- Core of a free-running floor roller, 32 to a vehicle, so 1,280 a year.
- A soft tread is moulded and bonded onto it. The tread's outside is 45 mm in diameter at the middle and 30.4 mm at the ends, on a smooth arc, over a length of 102 mm. It should be between 3.5 and 6 mm thick everywhere.
- A 698 bearing (8 × 19 × 6 mm) is pressed into each end, its outer face flush with the end, 51 mm from the middle.
- A fixed sleeve of 11.1 mm diameter runs between the bearings' inner rings, which are 11.5 mm outside.
- The floor presses with up to 820 N, anywhere from the middle to 49 mm out.
- The mould has to hold the core centred and keep the tread material out of the bearing seats.

The tread's outside swells by nearly 15 mm from end to middle. On a straight core of 22.5 mm it would be over 11 mm thick at the middle and squash there. So the core is crowned too, from 22.5 mm at the ends to 34 mm at the middle, and the tread stays between 4 and 5.5 mm.

The core is turned from 6061 bar. Aluminium keeps its shape under the press fits and in the hot mould, and 1,280 short turned pieces need no tool of their own.

The bearing seats are 18.985 mm and 6 mm deep, a light press, with 1.75 mm of wall round them at the ends. A 14 mm bore joins them. It leaves a shoulder that stops each outer ring, and clears the fixed sleeve by 1.4 mm all round. Small chamfers at the mouths lead the bearings in. During moulding the same seats take two plugs, which centre the core and seal it.

CAD program (build123d, mm):

```python
"""Roller core."""

from build123d import *

ROLLER_L = 102
CORE_END_D = 22.5
CORE_D = 34
CORE_BORE = 14
B698 = (8, 19, 6, 11.5)  # bore, outside, width, inner ring
CORE_SEAT = B698[1] - 0.015  # N7

end, seat = ROLLER_L / 2, ROLLER_L / 2 - B698[2]
half = [(CORE_END_D, end), (CORE_SEAT + 0.6, end), (CORE_SEAT, end - 0.3), (CORE_SEAT, seat), (CORE_BORE, seat)]
with BuildPart() as core:
    with BuildSketch(Plane.XZ):
        with BuildLine():
            inside = Polyline(*[(d / 2, z) for d, z in half], *[(d / 2, -z) for d, z in half[::-1]])
            ThreePointArc(inside @ 1, (CORE_D / 2, 0), inside @ 0)
        make_face()
    revolve(axis=Axis.Z)

result = core.part
```
